The upright swing motor of a robot arm stands where boots, tools and lumps of coal can hit it. Each of its two sides needs a shield for the front half of the flank and for the power plug, which sticks out 133 mm ahead of the motor's axis, about 207 mm above its mounting flange. The motor's sides are flat, 87 mm from the axis. On each side two pillars with M8 threads end 127 mm from the axis, 22 mm ahead of it, at heights of 78 and 188 mm. In front, a flat strap joins both shields in the plane 134 mm ahead, with M5 screws 101 mm to each side, at heights of 108 and 158 mm. With two to an arm, 1,000 are needed a year.

Knocks call for stiffness rather than strength, so 2 mm DC01 sheet with folded edges does the work of a much thicker plate. It is laser-cut, folded on a brake and painted, with no tool to pay for.

The panel is 215 mm high, centred between the pillars, and covers the plug's height. Top, bottom and front edges are folded 40 mm toward the motor. More would touch it: the folds end 89 mm from the axis, 2 mm short of the flat side. The front fold lies against the strap and carries the two holes for its screws. The panel starts level with the motor's axis, so the rear half stays open. Small reliefs at the corners let the three folds close without tearing.

Its holes and folds are symmetrical about mid-height, so the same piece, turned over, fits the other side. One blank and one bending sequence cover all 1,000.

CAD program (CadQuery, mm):

```python
"""Motor guard.

It lies on its outer face, z = 0, which stands 129 mm beside the motor's axis; +Z points to the motor.
X runs ahead from the axis, and y = 0 is mid-height, 133 mm above the motor's mounting flange.
"""

import cadquery as cq


def grid(width, height, centre=(0, 0)):
    return [(centre[0] + i * width / 2, centre[1] + k * height / 2) for i, k in ((1, 1), (-1, 1), (-1, -1), (1, -1))]


GUARD_SIDE = 129
GUARD_FRONT = 134
GUARD_HIGH = 215
GUARD_FOLD = 40
GUARD_THICK = 2
GUARD_BOLTS = [(22, -55), (22, 55)]
STRAP_BOLTS = grid(2 * (GUARD_SIDE - 28), 50)


def fold(plane, edge, bend):
    """The profile of a flange folded up square from the base's edge, with a strip of the base."""
    return (
        cq.Workplane(plane)
        .moveTo(edge - bend, 0)
        .lineTo(edge, 0)
        .tangentArcPoint((edge + bend, bend), relative=False)
        .lineTo(edge + bend, GUARD_FOLD)
        .lineTo(edge + bend - GUARD_THICK, GUARD_FOLD)
        .lineTo(edge + bend - GUARD_THICK, bend)
        .tangentArcPoint((edge, GUARD_THICK), relative=False)
        .lineTo(edge - bend, GUARD_THICK)
        .close()
    )


def motor_guard():
    bend = 2.5 * GUARD_THICK
    x, y, relief = GUARD_FRONT - bend, GUARD_HIGH / 2 - bend, 2
    base = cq.Workplane("XY").box(x, 2 * y, GUARD_THICK, centered=(False, True, False))
    front = fold("XZ", x, bend).extrude(y - relief, both=True).edges("|X and >Z").fillet(4)
    rim = fold("YZ", y, bend).extrude(x - relief).edges("|Y and >Z").fillet(4)
    base_holes = cq.Workplane("XY").pushPoints(GUARD_BOLTS).circle(9 / 2).extrude(GUARD_THICK)
    front_holes = (
        cq.Workplane("YZ", origin=(x, 0, 0))
        .pushPoints([(v, GUARD_SIDE - u) for u, v in STRAP_BOLTS if u > 0])
        .circle(5.5 / 2)
        .extrude(2 * bend)
    )
    return base.union(front).union(rim).union(rim.mirror("XZ")).cut(base_holes).cut(front_holes)


result = motor_guard()
```
